The cabinet roof has two fan openings, and most cabinets get one fan. Close the other, so that the fan's air cannot escape there instead of going down through the cabinet.

The opening is 190 mm across in a flat steel roof. Around its centre the roof has four 4.5 mm holes on a 210 mm circle, at 45 degrees to the cabinet's sides. A foam filter lies on top of the roof, across the opening, so the cover goes underneath. One person fits it while the cabinet is still empty and open at the back: the cover comes up from inside, and its screws go in from above. Below the roof there is 180 mm of free room from the centre in every direction.

The load is air pressure, at most 100 Pa. The air is dry and filtered. 400 a year.

100 Pa on a 190 mm opening is only 2.8 N, so stiffness is no issue. What matters is fitting it. It is wider than the opening and cannot go in through it, so one hand holds it up against the roof from inside the cabinet while the other drives the screws from above: no hand is left for nuts. The cover therefore carries its own pressed-in M4 nuts, in 5.4 mm holes on the 210 mm circle.

I make it from 2 mm DC01 steel sheet, which gives those nuts a firm seat. It is laser cut and powder coated, with no bends.

A 204 mm square overlaps the opening by 7 at the middle of each side. The screws fall in its corners, 27.75 from the edges, where there is most metal around them. Corners are rounded to 6 so that they do not cut hands.

The part in CadQuery (millimetres):

```python
"""Blanking cover."""

import cadquery as cq

FAN_D = 190
FAN_PCD = 210
CLINCH_HOLE = {4: 5.4, 5: 6.4}

w = FAN_D + 14
h = FAN_D + 14
t = 2
radius = 6
d = CLINCH_HOLE[4]

result = (
    cq.Workplane("XY")
    .box(w, h, t, centered=(True, True, False))
    .edges("|Z")
    .fillet(radius)
    .faces(">Z")
    .workplane(origin=(0, 0, t))
    .polarArray(FAN_PCD / 2, 45, 360, 4)
    .hole(d)
)
```
